This is the front half of a dancing toy's torso; x runs across from the middle, z up from the floor, and it meets the back half at y = 0, with the front negative and the back half's screw holes at x ±28.5, z 104 and x ±8, z 45.5. The two halves together hold 10 mm shoulder journals on a cross axis at z 116 and a 16 mm neck, whose 22 mm flange has its top at z 128.3 and is pulled upward with 90 N; the front also keeps a gearbox, whose face lies at y -13.95 in the middle and falls back by 0.7 degrees to each side, from moving forward, carries two coloured chest panels, and lets two leg bars, 8.5 wide and 10 deep at x ±20, swing 7.5 degrees outward about x ±23, z 98 through its lower edge. A key 2 mm wide on the front of the neck, which reaches 9.6 mm from the neck's axis, keeps the head from turning. Inside, this half keeps down a main board 34 mm wide, whose upper edge is at z 103 and y -15 to -16.2; stops the shoulder levers, which lie at x ±24.1 to ±27.3, point forward and swing 16.1 degrees up and 14.5 down, when an arm is forced; keeps the arm links, whose inner faces run at x ±21.2, on the levers' pins and off the motor's tags; and keeps fingers in the leg openings from the cranks, which turn about y -2, z 72 within x ±26. Children handle it indoors, and 100,000 are needed a year.

The chest panels go in from the front and all else from the seam, so the features can point along y, and this half comes out of a two-part mould. I choose ABS with a 1.5 mm wall, which the raised pelvis thickens to 2 mm and the belly plate and hip rings to 2.5 mm, and give ribs and bosses 0.7 degrees of draft.

A 1.6 mm plate with half of a 16.24 mm bore lies just over the neck's flange and takes the pull. Two ribs on each side carry half bores of 10.24 mm for the shoulder journals. Three more ribs end at y -13.97 and hold the gearbox once the shell is closed: the upper one, near the middle, leaves 0.03 mm, and the two lower ones at x ±14.5 leave 0.19 mm, as the gearbox's face falls back there. Four bosses with tapered 1.9 mm pilots take 2.3 mm tapping screws from behind, so no screw shows in front.

The chest panels sit in recesses 1 mm deep. The wall is thickened behind them to leave a 1.4 mm floor, and each has two holes for staked pegs. The notches for the leg bars leave 0.4 mm in front of each bar.

The part in build123d (millimetres):

```python
"""Torso front."""

from bisect import bisect
from functools import cache
from itertools import accumulate
from math import atan2, copysign, cos, hypot, pi, radians, sin, sqrt, tan
from build123d import *

X, Y, Z = Vector(1, 0, 0), Vector(0, 1, 0), Vector(0, 0, 1)  # the robot faces -Y; +X is its left
SIDES = (1, -1)
WALL, DRAFT, LEAN = 1.5, 0.7, 2  # shell wall; draft of ribs, bosses and holes; draft of the skin at its seam
RELIEF = 0.5  # height of moulded plates and depth of moulded grooves
LEAD_IN = 0.3  # chamfer on bores and shaft ends
PILOT_D = 1.9
CLEAR_D = 2.5
BOSS_R, TUBE_R, WELL_R, SEAT, SPIGOT = 2.3, 3.5, 2.4, 1.8, 0.8
PEG_R = 1.1
NECK_R = 8
NECK_PLATE_Z = 129.25
NECK_PLATE_T = 1.6
TORSO = [(41, 5, 5, 5, 2), (42.3, 10, 10, 9.5, 2), (45, 15.5, 15.5, 14, 2.1), (50, 22, 20.5, 19, 2.2), (56, 27.3, 24, 23, 2.3),
         (64, 32, 26.3, 26, 2.4), (74, 34.7, 27.3, 27.5, 2.5), (84, 33.3, 27, 27.5, 2.6), (94, 30.7, 26.5, 27, 2.7),
         (102, 32.5, 27.2, 27, 2.7), (111, 35.3, 28, 27, 2.7), (119, 35.8, 27, 26, 2.7), (125, 35.3, 24.5, 24, 2.6),
         (128, 32.5, 22, 22, 2.4), (130, 25, 20, 20, 2.1), (132, 17, 17, 17, 2), (136, 12, 12, 12, 2)]
COLLAR_Z, COLLAR_TOP, COLLAR_R, COLLAR_TAPER, COLLAR_DOT = 127, 134.4, 22, 13, (3.8, 131.8)
PELVIS = [(0, 68, 20), (9.5, 69.3, 5), (27.5, 79, 3), (30, 85, 2), (45, 85, 0), (45, 30, 0)]
CROTCH = [(0, 61.5, 14), (8, 63.8, 1), (11.8, 61, 1.5), (12.6, 53, 3), (9, 43.8, 2)]
CROTCH_SLOTS, WAIST_SCOOP = [(55.5, 8, 1.3), (51, 8, 1.3), (46.8, 6, 1.1)], [(13, 86.5, 1), (26, 86, 2.5), (26.5, 97, 3), (19, 93, 12)]
CREASES, CROTCH_LIP = [(93, 29, 107, 1.1), (72.3, 17.5, 78.5, 1.1)], (59, 6.3, 60.6, 2)  # arcs: height in the middle, x and height of the ends, width
HIP_CREASE, CROTCH_NICK, CREASE_DEPTH = [(14, 53.5), (20.5, 57.3)], [(6.8, 53), (9.6, 50.2)], 0.35
DOT_Z, DOT_PITCH, DOT_R = 78.5, 8.8, 1.4
HIP_SPOT, HIP_RING_R, HIP_SPOT_R = (23.7, 64.5), 5.3, 3
PANEL = [(2.2, 122.6, 1.8), (25.5, 126, 7.5), (30, 113.3, 9), (18.5, 101.5, 22), (2.5, 97.3, 5.5)]
PANEL_SEAT, PANEL_BACKING = 1, 2.4  # depths under the skin
PANEL_PEGS = [(9, -23.2, 105), (20.5, -19.8, 116.5)]
TORSO_SCREWS = [(28.5, 104), (-28.5, 104), (8, 45.5), (-8, 45.5)]
GEAR_Y = -2
CRANK_Z = 72
BOX_Y = 11.95
BOX_RIBS = [(1.5, 41), (14.5, -4), (-14.5, -4)]
DISC_X = 21
MAIN_BOARD = (34, 24)
MAIN_BOARD_AT = (-13, 19)
SHOULDER_X = 36.2
SHOULDER_Z = 116
FLANGE_R = 8.75
LEVER_X = 24.1
LEVER_T = 3.2
LEVER_R = 5
LEVER_COLLAR_X = 33
LEVER_COLLAR_R = 6.5
LEVER_STOP_Y, LEVER_STOPS, LINK_GUIDE_Y, LINK_GUIDE_Z = -9, (6, -5.7), -6, 108  # the stops lie 2 degrees past the swing
BAR_X = 20
BAR_W = 8.5
BAR_D = 10
BAR_TOP = 62
THIGH_LOW = 52
THIGH_T = 6.3
THIGH_NOTCH_Z = 70


def post(at, way, radius, length, draft=0):
    """A round post or hole that starts at a point and widens along its way by the draft."""
    plane = Plane(Vector(at), z_dir=way)
    if draft:
        return Solid.make_cone(radius, radius + length * tan(radians(draft)), length, plane)
    return Solid.make_cylinder(radius, length, plane)


def rib(at, way, size, length, draft=DRAFT):
    """The same with a rectangular section; size is along the two other axes, in the order X, Y, Z."""
    u, v = [axis for axis in (X, Y, Z) if not axis.dot(way)]
    ends = []
    for reach in (0, length):
        a, b = (s / 2 + reach * tan(radians(draft)) for s in size)
        ends.append(Wire.make_polygon([Vector(at) + way * reach + u * (i * a) + v * (j * b) for i, j in ((1, 1), (-1, 1), (-1, -1), (1, -1))]))
    return Solid.make_loft(ends, ruled=True)


def mouth(at, way, radius):
    """What a lead-in takes from the mouth of a bore that runs that way."""
    return post(Vector(at) - way * 0.05, way, radius + LEAD_IN + 0.05, LEAD_IN + 0.15, -45)


def nose(at, way, radius):
    """What a lead-in takes from the end of a shaft that runs that way."""
    start = Vector(at) - way * 0.05
    return post(start, way, radius + 0.1, LEAD_IN + 0.15) - post(start, way, radius - LEAD_IN - 0.05, 1, 45)


def dimple(body, x, z, radius, depth):
    """A round cup in the front of a body."""
    point, normal = min(body.find_intersection_points(Axis((x, 0, z), -Y)), key=lambda hit: hit[0].Y)
    cup_r = (radius ** 2 + depth ** 2) / (2 * depth)
    return Solid.make_sphere(cup_r, Plane(point + normal * (cup_r - depth), x_dir=normal))


def beyond(way, at=0):
    """All that lies more than that far along an axis."""
    return rib(way * at, way, (600, 600), 300, 0)


def both_sides(corners):
    """The whole outline of which the corners give the half toward +x."""
    return corners + [(-x, z, r) for x, z, r in reversed(corners) if x]


def outline(corners, grow=0):
    """A face through corners (x, y, radius), grown all round."""
    points = [Vector(x, y) for x, y, _ in corners]
    turn = copysign(1, sum(a.cross(b).Z for a, b in zip(points, points[1:] + points[:1])))
    edges, ends = [], []
    for k, (point, corner) in enumerate(zip(points, corners)):
        a, b = (point - points[k - 1]).normalized(), (points[(k + 1) % len(points)] - point).normalized()
        bend = turn * atan2(a.cross(b).Z, a.dot(b))
        out = (a + b).normalized().cross(Z) * turn
        point = point + out * (grow / cos(bend / 2))
        radius = max(corner[2] + grow * copysign(1, bend), 0.2) if corner[2] else 0
        reach = radius * abs(tan(bend / 2))
        ends.append((point - a * reach, point + b * reach))
        if radius:
            edges.append(Edge.make_three_point_arc(ends[-1][0], point - out * copysign(radius / cos(bend / 2) - radius, bend), ends[-1][1]))
    edges += [Edge.make_line(p[1], q[0]) for p, q in zip(ends, ends[1:] + ends[:1])]
    return Face(Wire.combine(edges)[0])


def slot(x, y, length, width):
    """A level slot with round ends, as a face."""
    return outline([(x + i * length / 2, y + j * width / 2, 0.45 * width) for i, j in ((1, 1), (-1, 1), (-1, -1), (1, -1))])


def stroke(points, width):
    """A slot with round ends along a line through two points or an arc through three, as a face."""
    path = Edge.make_three_point_arc(*points) if len(points) == 3 else Edge.make_line(*points)
    ends = [(path @ t, (path % t).cross(Z) * (width / 2), (path % t) * (way * width / 2)) for t, way in ((0, -1), (1, 1))]
    caps = [Edge.make_three_point_arc(at + across, at + out, at - across) for at, across, out in ends]
    flanks = [[path @ t + (path % t).cross(Z) * (side * width / 2) for t in (0, 0.5, 1)] for side in SIDES]
    return Face(Wire.combine(caps + [Edge.make_three_point_arc(*f) if len(points) == 3 else Edge.make_line(f[0], f[2]) for f in flanks])[0])


def smile(low, x, high, width):
    return stroke([(-x, high), (0, low), (x, high)], width)


def prism(face, way, start=0, length=60):
    """A face drawn as seen from the front (x, z) or from the side (y, z), extruded along Y or X."""
    return Solid.extrude(Pos(way * start) * ((Plane.XZ if way.Y else Plane.YZ) * face), way * length)


def flared(corners, way, *ends):
    """A drafted prism along Y or X through an outline; each end is (how far along the way, how much the outline has grown)."""
    plane = Plane.XZ if way.Y else Plane.YZ
    return Solid.make_loft([(Pos(way * at) * (plane * outline(corners, grow))).outer_wire() for at, grow in ends], ruled=True)


def turned(profile):
    """A solid of revolution about Z through (radius, height) points, closed along the axis."""
    points = [(0, 0, profile[0][1]), *((r, 0, z) for r, z in profile if r), (0, 0, profile[-1][1])]
    return Solid.revolve(Face(Wire.make_polygon(points)), 360, Axis.Z)


def eased(rows, count=240):
    """Many rows on curves that pass through the given ones and never overshoot them."""
    steps = [hypot(b[0] - a[0], max(abs(v - u) for u, v in zip(a[1:4], b[1:4]))) for a, b in zip(rows, rows[1:])]
    rates = [[(v - u) / h for u, v in zip(a, b)] for a, b, h in zip(rows, rows[1:], steps)]
    slopes = [rates[0], *([2 * p * q / (p + q) if p * q > 0 else 0 for p, q in zip(a, b)] for a, b in zip(rates, rates[1:])), rates[-1]]
    run, out = [0, *accumulate(steps)], []
    for i in range(count + 1):
        k = min(bisect(run, run[-1] * i / count), len(steps)) - 1
        t, h = (run[-1] * i / count - run[k]) / steps[k], steps[k]
        out.append([(1 + 2 * t) * (1 - t) ** 2 * a + t * (1 - t) ** 2 * h * p + t * t * (3 - 2 * t) * b + t * t * (t - 1) * h * q
                    for a, b, p, q in zip(rows[k], rows[k + 1], slopes[k], slopes[k + 1])])
    return out


def spaced(rows, count):
    """count + 1 rows at even steps along the given ones."""
    run = [0, *accumulate(hypot(*(v - u for u, v in zip(a[:4], b[:4]))) for a, b in zip(rows, rows[1:]))]
    spots = [(min(bisect(run, run[-1] * i / count), len(rows) - 1), run[-1] * i / count) for i in range(count + 1)]
    return [[u + (v - u) * (s - run[k - 1]) / (run[k] - run[k - 1]) for u, v in zip(rows[k - 1], rows[k])] for k, s in spots]


def half_section(z, low, high, depth, fullness, pull, past, slope):
    """Half a rounded section: low to high along the seam and depth along the pull. It starts a little past the seam."""
    pull = pull + Z * slope
    across, lean = (X if pull.Y else Y), tan(radians(LEAN)) * depth
    turns = [k * pi / 200 for k in range(201)]
    rise = [sin(t) ** (2 / fullness) if 0 < k < 200 else 0 for k, t in enumerate(turns)]
    fine = [((low + high) / 2 + ((high - low) / 2 - lean * r) * copysign(abs(cos(t)) ** (2 / fullness), cos(t)), (depth + past) * r - past)
            for t, r in zip(turns, rise)]
    points = [across * u + pull * v + Z * z for u, v in spaced(fine, 12)]
    ways = [(pull * (way * depth) - across * lean).normalized() * (points[1] - points[0]).length for way in SIDES]
    return Wire([Edge.make_spline(points, ways, parameters=list(range(13)), scale=False), Edge.make_line(points[-1], points[0])])


def half_body(rows, pull, inset, shut, count):
    """One side of a sculpted body, lofted through rows (z, low, high, depth, fullness).
    An inset gives the surface that far under the skin (over it, if negative); shut says which ends have a wall."""
    fine = eased(rows)
    if inset:
        way, moved = copysign(1, inset), []
        for z, *_, fullness in fine:
            near = [(r, sqrt(inset ** 2 - (r[0] - z) ** 2)) for r in fine if abs(r[0] - z) < abs(inset)]
            moved.append([z, *(side * way * min(side * way * r[i] - d for r, d in near) for i, side in ((1, -1), (2, 1), (3, 1))), fullness])
        fine = [r for r in moved if rows[0][0] + inset * shut[0] - 1e-6 <= r[0] <= rows[-1][0] - inset * shut[1] + 1e-6]
    low, high = rows[0][0], rows[-1][0]  # the sections slope a little, which drafts the flat ends
    return Solid.make_loft([half_section(*r, pull, 0.8 + inset / 4, tan(radians(DRAFT)) * (low + high - 2 * r[0]) / (high - low)) for r in spaced(fine, count)])


def pilot_hole(at, way, depth):
    return post(at, way, PILOT_D / 2, depth, -DRAFT) + mouth(at, way, PILOT_D / 2)


def screw_boss(meet, way):
    """The boss that a screw from the side `way` cuts its thread in, and its pilot hole."""
    return post(meet, -way, BOSS_R, 40, DRAFT) - nose(meet, -way, BOSS_R), pilot_hole(meet, -way, 30)


def screw_tube(meet, way):
    """The tube that the screw's head sinks into, and its holes: well, clearance hole and the socket that locates the boss."""
    holes = [post(meet + way * SEAT, way, WELL_R, 45, DRAFT), post(meet, way, CLEAR_D / 2, 3), post(meet, -way, BOSS_R + 0.1, 2)]
    return post(meet - way * SPIGOT, way, TUBE_R, 45, DRAFT), holes


def screw_posts(meets, way, lid, middle, room):
    """Add the tubes (on the lid) or bosses to the shell being built, rooted in the middle of its wall, and cut their holes."""
    posts = [screw_tube(meet, way) if lid else screw_boss(meet, way) for meet in meets]
    add([body & middle for body, _ in posts])
    add([hole for _, holes in posts for hole in (holes if lid else [holes & room])], mode=Mode.SUBTRACT)


def peg_holes(spots):
    return [post(spot, -Y, PEG_R + 0.1, 12, DRAFT) for spot in spots]


@cache
def torso_body(side, inset=0):
    """The front (-1) or back (1) of the torso's skin."""
    return half_body([(z, -a, a, front if side < 0 else back, n) for z, a, front, back, n in TORSO], Y * side, inset, (True, True), 30)


def collar(inset=0, over=0):
    return post(Z * (COLLAR_Z - inset / 2), Z, COLLAR_R - inset * 0.9, COLLAR_TOP - COLLAR_Z + inset / 2 + over, -COLLAR_TAPER)


def shoulder_bore():
    return post((-50, 0, SHOULDER_Z), X, LEVER_R + 0.12, 100)


def leg_openings(pull):
    """Notches for the leg bars, whose inner ends stop the legs; the back has deeper ones for the thighs."""
    notches = [(BAR_D / 2 + 0.4, TORSO[0][0], BAR_TOP + 1.2)] + [(BAR_D / 2 + THIGH_T + 0.3, THIGH_LOW - 1.1, THIGH_NOTCH_Z)] * (pull.Y > 0)
    return [rib(Vector(side * (BAR_X - BAR_W / 2 + 9.6), 0, (low + high) / 2) + pull * depth, -pull, (20, high - low), depth + 0.6, 1)
            for side in SIDES for depth, low, high in notches]


def torso_meets():
    return [Vector(x, SPIGOT, z) for x, z in TORSO_SCREWS]


def torso_skin(side):
    """Half the torso as a solid, with its raised pelvis, its collar and its shoulder pads."""
    pad = turned([(FLANGE_R + 0.3, -3), (FLANGE_R + 0.3, -0.25), (2, 0)])
    with BuildPart() as skin:
        add(torso_body(side))
        add(prism(outline(both_sides(PELVIS)), Y * side, -0.3) & torso_body(side, -RELIEF))
        add(collar())
        add([Plane((s * SHOULDER_X, 0, SHOULDER_Z), x_dir=Y * -side, z_dir=X * s) * pad for s in SIDES])
        add(beyond(Y * -side), mode=Mode.SUBTRACT)
    return skin.part


def torso_fittings(side, middle, room):
    """Add to the shell being built the plate that holds the neck, the shoulder bearings and the screw posts."""
    pull = Y * side
    plate = rib(Z * NECK_PLATE_Z, pull, (70, NECK_PLATE_T), 24)
    add([plate & middle, plate & post(Z * 120, Z, COLLAR_R - 1.2, 20)])
    add([post(Z * 125, Z, NECK_R + 0.12, 8), rib(Z * NECK_PLATE_Z + pull * (NECK_R + 1.8), -pull, (2.1, 5), 5)], mode=Mode.SUBTRACT)
    for s in SIDES:
        add(rib((s * (LEVER_X + LEVER_T + 1.25), 0, SHOULDER_Z + 3), pull, (1.7, 26), 30) & middle)
        add(rib((s * (LEVER_COLLAR_X + 0.9), 0, SHOULDER_Z), pull, (1.2, 2 * LEVER_COLLAR_R + 1), 30) & middle)
    # Webs tie each post to the wall beside or below it
    webs = [rib((x + copysign(3, x), 0, z), pull, (6, 2.2), 30) if z > CRANK_Z else rib((x, 0, z - 3), pull, (2.2, 6), 30) for x, z in TORSO_SCREWS]
    add([web & middle for web in webs])
    screw_posts(torso_meets(), Y, side > 0, middle, room)
    add([shoulder_bore(), *leg_openings(pull)], mode=Mode.SUBTRACT)


def panel_outline(side, grow=0):
    """A chest panel's outline, drafted toward the front."""
    return flared([(side * x, z, r) for x, z, r in PANEL], -Y, *((y, grow + (y - 24) * tan(radians(DRAFT))) for y in (5, 40)))


def panel_pegs(side):
    return [Vector(side * x, y, z) for x, y, z in PANEL_PEGS]


def spot_above_board(side):
    return Vector(side * (MAIN_BOARD[0] / 2 - 1.5), GEAR_Y + MAIN_BOARD_AT[0], CRANK_Z + MAIN_BOARD_AT[1] + MAIN_BOARD[1] / 2 + 1.7)


def link_guide(side):
    """Stands inside an arm link, and keeps its upper eye on the lever's pin and off the motor's tags; its edge leads the link home."""
    at = Vector(side * (DISC_X - 0.85), LINK_GUIDE_Y, LINK_GUIDE_Z)
    return rib(at - Y * 1.5, -Y, (1.6, 7), 20) + rib(at - Y * 1.5, Y, (1.6, 7), 1.5, -16)


middle, room = torso_body(-1, WALL / 2), torso_body(-1, WALL)
with BuildPart() as shell:
    add(torso_skin(-1))
    # Belly plate with its lip and slots, creases of chest, belly and hips, hip rings, waist scoops, three dimples on the belly and two on the collar
    add(prism(outline(both_sides(CROTCH)), -Y, 2) & torso_body(-1, -2 * RELIEF))
    nicks, hips = ([stroke([(side * x, z) for x, z in line], 1.2) for side in SIDES] for line in (CROTCH_NICK, HIP_CREASE))
    for marks, floor in (([smile(*CROTCH_LIP), *(slot(0, *size) for size in CROTCH_SLOTS), *nicks], -RELIEF), (hips, -0.1),
                         ([smile(*crease) for crease in CREASES], CREASE_DEPTH)):
        add([prism(mark, -Y, 7) - torso_body(-1, floor) for mark in marks], mode=Mode.SUBTRACT)
    for side in SIDES:
        spot = (side * HIP_SPOT[0], -5, HIP_SPOT[1])
        add(post(spot, -Y, HIP_RING_R, 30) & torso_body(-1, -2 * RELIEF))
        add(post(spot, -Y, HIP_SPOT_R, 30) - torso_body(-1, -0.1), mode=Mode.SUBTRACT)
        add(prism(outline([(side * x, z, r) for x, z, r in WAIST_SCOOP]), -Y, 5) - torso_body(-1, 0.3), mode=Mode.SUBTRACT)
    add([dimple(torso_body(-1), k * DOT_PITCH, DOT_Z, DOT_R, 0.6) for k in (-1, 0, 1)], mode=Mode.SUBTRACT)
    add([dimple(collar(), side * COLLAR_DOT[0], COLLAR_DOT[1], DOT_R, 0.45) for side in SIDES], mode=Mode.SUBTRACT)
    add([room, collar(WALL, 3)], mode=Mode.SUBTRACT)
    torso_fittings(-1, middle, room)
    # Ribs that hold the gearbox against the back
    add([rib((x, GEAR_Y - BOX_Y - 0.02, CRANK_Z + z), -Y, (1.3, 7), 20) & middle for x, z in BOX_RIBS])
    # Ribs that keep the main board down, ledges that stop a forced arm, guides for the links, and baffles that keep fingers from the cranks
    for side in SIDES:
        add(rib(spot_above_board(side), -Y, (1.3, 3), 20) & middle)
        add([rib((side * (LEVER_X + 2.3), LEVER_STOP_Y, SHOULDER_Z + z + copysign(1.2, z)), -Y, (4, 2.4), 20) & middle for z in LEVER_STOPS])
        add(link_guide(side) & middle)
        baffle = rib((side * (DISC_X + 6), BAR_D / 2 - 0.5, BAR_TOP + 7), -Y, (1.2, 11), 30)
        add([baffle & middle, baffle & beyond(Y, -2)])
    # Seats of the chest panels
    for side in SIDES:
        pegs = panel_pegs(side)
        add((panel_outline(side, 1.5) & middle) - torso_body(-1, PANEL_BACKING))
        add([post(spot, -Y, 2.5, 12, DRAFT) & middle for spot in pegs])
        add(panel_outline(side, 0.1) - torso_body(-1, PANEL_SEAT), mode=Mode.SUBTRACT)
        add(peg_holes(pegs), mode=Mode.SUBTRACT)

result = shell.part
```
